Shell of a robot arm's largest joint. It holds motor, gear and drive board, and carries the next link at a side port. Datum: barrel axis z, port axis x; output toward −z.

- Gear: 142 mm across, enters from the output end at z = −82. Its end plate seats at z = −27 with twelve M5 on a 132 mm circle, first at 15°, and a 3 mm pin at 90°.
- Stator: 115 mm, z = −20 to 12, bonded; windings 6 mm longer at each end.
- Board: underside at z = 25, held down by M3 posts at radius 63, at 60, 180 and 300°. Heat pads, 22 × 5 mm, need faces at z = 22.5, radius 44, at 130, 209 and 317°.
- Lid seam: crosses the axis at z = 49, rising 19° toward the port.
- Port: slides over the next link's 138 mm spigot, whose collar stops on the port's end at x = 93.5. Shoulder at x = 81, sixteen radial M5 6.25 mm beyond, one of them toward the output; a rubber band on 147 mm covers them. Leads pass inside.
- 418 N m peak; dust and splashes.
- 6,000 a year.

Six thousand a year pay for a die, and aluminium A380 also leads away the motor's heat. The form draws on three slides: output, lid and port. Their hollows have 1° of draft, and the gear, stator and port bores are then milled.

The barrel wall is 4 mm, but 3 mm where it closes off the port's hollow. At 418 N m the shear stress there is 418,000 / (2π × 72.5² × 3) = 4 MPa, so casting and screws set it, not strength. A 6 mm web takes the gear screws. Behind it a 3 mm sleeve holds the stator, which stops against a 2 mm lip.

Three ribs rise beside the sleeve to carry the board and its posts. Three shelves, 20 mm wide, reach in over the winding with 0.7 mm to spare and meet the heat pads. A 28 mm window lets the leads into the port.

Of the sixteen port screws, four have countersunk seats, which set the angle; twelve have counterbores.

The model, in CadQuery:

```python
"""Large housing."""

from math import cos, radians, sin, tan
import cadquery as cq

CLEAR = {2: 2.4, 2.5: 2.9, 3: 3.4, 4: 4.5, 5: 5.5, 6: 6.6, 8: 8.5}
BUTTON_SEAT = {4: (8, 2.4), 5: (10, 3)}  # counterbore: across, deep
LEAD_IN = 0.5
GLUE_GAP = 0.06
STOCK, DRAFT = 0.4, tan(radians(1))  # die castings
SUNK = 0.3  # countersunk heads lie this far under the ring

BLEND, PORT_STEP = 10, 0.5  # between barrel and port; the port is this much slimmer
SEAM_GAP = 0.5
WEB, SLEEVE, RIB = 6, 3, 6  # gear shoulder, stator sleeve and the post ribs
WINDOW_R, WINDOW_DROP = 14, 2  # cable way from the port into the barrel, just under the board
GEAR_PIN, GEAR_PIN_ANGLE = (3, 12), 90  # clocks the end plate to the gear and to the housing
POST_ANGLES = (60, 180, 300)
POST_STUD = 8
BRIDGE_ANGLES = {"U": 209, "V": 130, "W": 317}
WINDING_GAP, SHELF, HEAT_PAD, HEAT_PAD_GAP = 0.7, 20, (22, 5, 2), 2.5

# The z axis runs from the output to the lid; the side port lies along +x.
barrel_r = 75
lip = 82  # port axis to the output end
port = 81  # barrel axis to the port's shoulder
band = 13  # width of a seam
spigot = 69  # radius on which two rings couple
radial = (5, 16)  # coupling screws: thread, count
rim = (49, 19)  # rear opening: height on the axis, slant
wall = 4  # barrel
gear_length = 44
gear_screws = (5, 12, 66)  # thread, count, radius
plate = 6  # gear end plate
motor = (57.5, 37.5, 32, 6)  # radii of stator and air gap, stack, end winding
board_z = 25
post_r = 63

ring = barrel_r - 1.5  # outside of the coupling ring
ring_end = band - SEAM_GAP
mouth = -lip
gear_r = barrel_r - wall
gear_front = 5 - lip
gear_back = gear_front + gear_length
web_z = gear_back + plate
stack_z = web_z + 1 + motor[3]
stack_end = stack_z + motor[2]
winding_top = stack_end + motor[3]
sleeve_end = winding_top + WINDING_GAP
board_r = gear_r - 2
bridge_r = 0.64 * board_r


def section(points):
    """Half section of a round piece from (radius, z) corners; a third number breaks the corner, or rounds it if negative."""
    half = cq.Sketch().polygon([p[:2] for p in points + points[:1]])
    for r, z, edge in (p for p in points if len(p) == 3):
        corner = half.reset().vertices(cq.selectors.NearestToPointSelector((r, z, 0)))
        half = corner.chamfer(edge) if edge > 0 else corner.fillet(-edge)
    return half.reset()


def round_piece(points):
    return cq.Workplane("XZ").placeSketch(section(points)).revolve(360, (0, 0, 0), (0, 1, 0))


def outward(r, angle, z):
    """A place on a cylinder about z, with its own z pointing out."""
    return cq.Location((0, 0, 0), (0, 0, 1), angle) * cq.Location((r, 0, z), (0, 1, 0), 90)


def bore(r, count, start, z, d, depth):
    """A circle of holes about the z axis, down from height z."""
    return cq.Workplane("XY", origin=(0, 0, z)).polarArray(r, start, 360, count).circle(d / 2).extrude(-depth)


def tee_skin():
    """Barrel and side port, blended, with the stock on both machined ends."""
    r, big = barrel_r, 6 * barrel_r
    barrel = cq.Workplane("XY").cylinder(4 * r, r).rotate((0, 0, 0), (0, 0, 1), 180)
    side = cq.Workplane(cq.Plane((0, 0, 0), (0, 0, 1), (1, 0, 0))).circle(r - PORT_STEP).extrude(2 * r)
    slant = radians(rim[1])
    rim_plane = cq.Plane((0, 0, rim[0]), (cos(slant), 0, sin(slant)), (-sin(slant), 0, cos(slant)))
    return (
        barrel.union(side)
        .edges()
        .filter(lambda e: e.geomType() not in ("LINE", "CIRCLE"))
        .fillet(BLEND)
        .cut(cq.Workplane("XY", origin=(0, 0, mouth - STOCK)).rect(big, big).extrude(-big))
        .cut(cq.Workplane("YZ", origin=(port + ring_end + STOCK, 0, 0)).rect(big, big).extrude(big))
        .cut(cq.Workplane(rim_plane).rect(big, big).extrude(big))
    )


def gear_room():
    """Gear bore and stator bore as cast."""
    start, shoulder, stop, end = mouth - STOCK, web_z - STOCK, stack_end - STOCK, sleeve_end
    gear, stator, stop_r = gear_r - STOCK / 2, motor[0] - STOCK / 2, motor[0] - 2
    return round_piece([(0, start), (gear, start), (gear - DRAFT * (shoulder - start), shoulder, -1), (stator, shoulder),
                        (stator - DRAFT * (stop - shoulder), stop, -0.8), (stop_r, stop), (stop_r - 0.3, end), (0, end)])


def rear_room():
    """The room under the lid, which runs down round the stator sleeve between three post ribs. A shelf reaches in over the winding under each half bridge."""
    floor, end, sleeve, top = web_z + WEB, sleeve_end, motor[0] + SLEEVE, barrel_r + 5
    height = board_z - floor
    room = round_piece([(0, end), (sleeve, end), (sleeve + DRAFT * (end - floor), floor, -1),
                        (gear_r + 0.6 - DRAFT * (top - floor), floor, -1), (gear_r + 0.6, top), (0, top)])
    ribs = (
        cq.Workplane("XY", origin=(0, 0, floor - 1))
        .polarArray(sleeve - 2.5, POST_ANGLES[0], 360, 3)
        .rect(barrel_r - sleeve + 3, RIB + 2 * height * tan(radians(1)), centered=(False, True))
        .extrude(height + 1, taper=1)
    )
    room = room.cut(ribs)
    tip, root = bridge_r - HEAT_PAD[0] / 2 - 1, sleeve - 1
    shelf = (
        cq.Workplane("XY", origin=((tip + root) / 2, 0, end))
        .placeSketch(cq.Sketch().rect(root - tip, SHELF).vertices().fillet(2).reset())
        .extrude(board_z - HEAT_PAD_GAP - end, taper=5)
    )
    for angle in BRIDGE_ANGLES.values():
        room = room.cut(shelf.rotate((0, 0, 0), (0, 0, 1), angle))
    return room


def port_room():
    """The hollow of the side port, and its cable window through the barrel."""
    end, r = port + ring_end + STOCK, spigot - STOCK
    hollow = cq.Workplane(obj=cq.Solid.makeCone(r - DRAFT * end, r, end, cq.Vector(0, 0, 0), cq.Vector(1, 0, 0)))
    barrel = cq.Workplane("XY").cylinder(4 * barrel_r, gear_r + SLEEVE).rotate((0, 0, 0), (0, 0, 1), 180)
    window = cq.Solid.makeCone(WINDOW_R - 0.6, WINDOW_R, wall + 6,
                               cq.Vector(gear_r - 5, 0, board_z - WINDOW_DROP), cq.Vector(1, 0, 0))
    return hollow.cut(barrel).union(cq.Workplane(obj=window)).cut(rear_room())


tee = tee_skin()
for room in (port_room, rear_room, gear_room):
    tee = tee.cut(room())

stator = motor[0] + GLUE_GAP / 2
tee = tee.cut(round_piece([(0, mouth - 1), (barrel_r + 4, mouth - 1), (barrel_r + 4, mouth), (gear_r, mouth, LEAD_IN), (gear_r, web_z),
                           (stator, web_z, LEAD_IN), (stator, stack_end), (0, stack_end)]))

thread, count, screw_r = gear_screws
tee = tee.cut(bore(screw_r, count, 180 / count, web_z + WEB + 1, thread, WEB + 1))
tee = tee.cut(bore(screw_r, 1, GEAR_PIN_ANGLE, web_z + WEB + 1, GEAR_PIN[0] + 0.1, WEB + 1))
tee = tee.cut(bore(post_r, 3, POST_ANGLES[0], board_z, 3, POST_STUD))

# The coupling ring that slides over a spigot: band seat, bore with lead-in, and screw seats.
port_seam = cq.Location((port, 0, 0), (0, 1, 0), 90)
outer_ring = round_piece([(0, -1), (spigot, -1), (spigot, ring_end - LEAD_IN), (spigot + LEAD_IN, ring_end), (ring, ring_end),
                          (ring, 0), (barrel_r + 5, 0), (barrel_r + 5, ring_end + 4), (0, ring_end + 4)])
tee = tee.cut(cq.Workplane(obj=outer_ring.val().moved(port_seam)))

d, count = radial
hole, deep, cone, (across, seat) = CLEAR[d] / 2, spigot - ring - 1, 1.12 * d + SUNK, BUTTON_SEAT[d]
countersink = round_piece([(0, deep), (hole, deep), (hole, hole - cone), (cone + 0.2, 0.2), (0, 0.2)])
counterbore = round_piece([(0, deep), (hole, deep), (hole, -seat), (across / 2, -seat), (across / 2, 0.2), (0, 0.2)])
for k in range(count):
    # four countersunk screws, and the rest
    tool = counterbore if k % (count // 4) else countersink
    place = port_seam * outward(ring, 360 * (k + 1) / count, ring_end / 2)
    tee = tee.cut(cq.Workplane(obj=tool.val().moved(place)))

result = tee
```
